Four of these carry the camera mast of a patrol robot above its battery, and the mast must lift off for service and return within 0.1° of its old heading. Each stands between the top of a 5 mm base plate and the underside of an 8 mm mast plate 203 mm higher, at the corners of a 108 × 112 mm rectangle; the base plate has 10 mm reamed holes at two opposite corners and 10.5 mm holes at the others, with 7 mm free beneath it, and the mast plate is countersunk for M6. A push on the cameras brings each one 50 N sideways and up to 900 N along its length. The yearly need is 800.

Stiffness settles the diameter. At 16 mm, four posts sway 200 × 203³ / (4 × 12 × 69,000 × 3,217) = 0.16 mm if both ends stay square, and four times that if the feet hinge. Posts of 10 mm would sway 1 to 4 mm.

Strength is no issue: 50 N × 203 mm on a 16 mm round is about 25 MPa, and 900 N on an M6 thread about 45 MPa.

Each post is turned from 6061 bar and tapped M6 at both ends. At the foot is a pilot of 9.96 mm, 4.5 mm long. It is shorter than the 5 mm plate, so the screw from below clamps the plate and not the pilot. That takes a flanged button-head M6 × 16, 13.6 mm across and 3.3 mm high. The 10 mm head of a plain cap screw would slip into the holes and leave the mast loose, and on a 1.6 mm washer it would stand 7.6 mm down, where only 7 mm is free. In the two reamed holes the pilot has 0.04 mm of play; over the 156 mm diagonal that is 0.03° from stop to stop. The wider holes let the other two posts enter without fighting them, so all four can be the same part.

The model, in build123d:

```python
"""Pedestal post."""

import math
from build123d import *

PITCH = {2.5: 0.45, 3: 0.5, 4: 0.7, 5: 0.8, 6: 1, 8: 1.25}


def tan(degrees):
    return math.tan(math.radians(degrees))


def outline(corners):
    """A face through corners (x, y) or (x, y, radius)."""
    with BuildSketch(mode=Mode.PRIVATE) as sketch:
        turn = sum(a[0] * b[1] - a[1] * b[0] for a, b in zip(corners, [*corners[1:], corners[0]]))
        Polygon(*[c[:2] for c in (corners if turn > 0 else corners[::-1])], align=None)
        for x, y, *radius in corners:
            if radius and radius[0]:
                fillet(sketch.vertices().sort_by_distance((x, y, 0))[0], radius[0])
    return sketch.sketch


def turned(profile):
    """Revolves a closed profile of (diameter, z) or (diameter, z, radius) about z."""
    face = outline([(d / 2, *rest) for d, *rest in profile])
    with BuildPart(mode=Mode.PRIVATE) as part:
        with BuildSketch(Plane.XZ):
            add(face)
        revolve(axis=Axis.Z)
    return part.part


def drilled(d, depth, thread=0):
    """A blind hole down from z = 0 with a drill's point; thread: the depth that is tapped M d."""
    core = d - PITCH[d] if thread else d
    mouth = [(d, 0), (d, -thread), (core, -thread)] if thread else [(d, 0)]
    return turned([(0, 0), *mouth, (core, -depth), (0, -depth - core / 2 / tan(59))])


def cut_at(places, tool):
    """Subtracts a tool at each place from the part being built."""
    add([place * tool for place in places], mode=Mode.SUBTRACT)


def down_at(points, z):
    return [Pos(x, y, z) * Rot(180, 0, 0) for x, y in points]


BASE_Z, BASE_T = 180, 5  # the base plate's underside
BASE_TOP = BASE_Z + BASE_T
PLATE_TOP = 396
PLATE_T = 8
POST_D = 16
POST_L = PLATE_TOP - PLATE_T - BASE_TOP
PILOT_D = 10
PILOT_L = 4.5
POST_FOOT = [(PILOT_D - 1.8, -PILOT_L), (PILOT_D - 0.04, 1.5 - PILOT_L), (PILOT_D - 0.04, 0)]


def post_profile(d, length):
    return [(d - 1, length), (d, length - 0.5), (d, 0.5), (d - 1, 0)]


def post_depths(thread):
    """Of the drill and of the tap."""
    return 3.8 * thread, 2.8 * thread


d = POST_D
length = POST_L
thread = 6
foot = POST_FOOT

low = foot[0][1] if foot else 0
with BuildPart(mode=Mode.PRIVATE) as pillar:
    add(turned([(0, length), *post_profile(d, length), *foot[::-1], (0, low)]))
    cut_at([Pos(0, 0, length), *down_at([(0, 0)], low)], drilled(thread, *post_depths(thread)))

result = pillar.part
```
